To grip a welding torch by its round 42 mm shank, a robot's torch holder has a collar of Ø68 whose upper half is cut away over the last 17 mm, down to 0.5 mm below the centre line; the missing half is a separate cap. The shank reaches 36 mm into the holder. From the holder's front end on that centre line, two M4 threads lie 9 mm back and 27 to either side. When the torch is bumped, about 90 N act at the wire tip, 356 mm ahead of the holder's end and 75 off the axis, and the shank must neither tilt nor turn. Annual quantity: 300, for use in spatter.

The cap completes a round collar, so it is turned as a ring, Ø68 outside and 42 inside, then drilled and milled down to its half. It ends 0.5 mm above the centre line. With the holder's 0.5 below, a gap of 1 mm is left, and the screws squeeze the shank instead of closing the joint. At 16.5 long it drops into the 17 mm seat.

The bump levers the shank about its back end, 28 mm behind the cap's middle and 392 behind the wire tip. That lifts the cap with 90 x 392 / 28 = 1.3 kN, or 0.6 kN on each M4. Tightened to 3 kN each, the screws hold 6000 x 0.12 x 0.042 = 30 N m against turning, where the bump asks 90 x 0.075 = 7.

Aluminium 6061 is strong enough and light at the arm's end. Flats milled 9 mm above the cap's edge seat the screw heads.

The model, in CadQuery:

```python
"""Holder cap. X runs along the shank's axis toward the wire tip, with the holder's front end at x = 272; the centre line is z = 0, and the cap lies above it."""

import cadquery as cq

CLEARANCE = 4.5  # ISO 273 medium
LEAD_IN = 0.5

HOLDER_END = 272
HOLDER_COLLAR_D, SHANK_D, CLAMP_GAP = 68, 42, 1
BOLT_X, BOLT_Y, GRIP = 263, 27, 10

CLAMP_FROM, CLAMP_SEAT_W = 255, 14

start = CLAMP_FROM + 0.5
seat_z = GRIP - CLAMP_GAP / 2
seat_y = BOLT_Y + CLAMP_SEAT_W / 2 - 4

collar = (
    cq.Workplane("YZ", origin=(start, 0, 0))
    .circle(HOLDER_COLLAR_D / 2)
    .circle(SHANK_D / 2)
    .extrude(HOLDER_END - start)
    .faces("<X or >X")
    .edges()
    .chamfer(LEAD_IN)
)

upper_half = cq.Workplane("XY", origin=(BOLT_X, 0, CLAMP_GAP / 2)).box(
    40, 80, 40, centered=(True, True, False)
)

seats = (
    cq.Workplane("XY", origin=(0, 0, seat_z))
    .pushPoints([(BOLT_X, -seat_y), (BOLT_X, seat_y)])
    .rect(30, CLAMP_SEAT_W)
    .extrude(30)
)

bolt_holes = (
    cq.Workplane("XY", origin=(0, 0, seat_z))
    .pushPoints([(BOLT_X, -BOLT_Y), (BOLT_X, BOLT_Y)])
    .circle(CLEARANCE / 2)
    .extrude(-GRIP)
)

result = collar.intersect(upper_half).cut(seats).cut(bolt_holes)
```
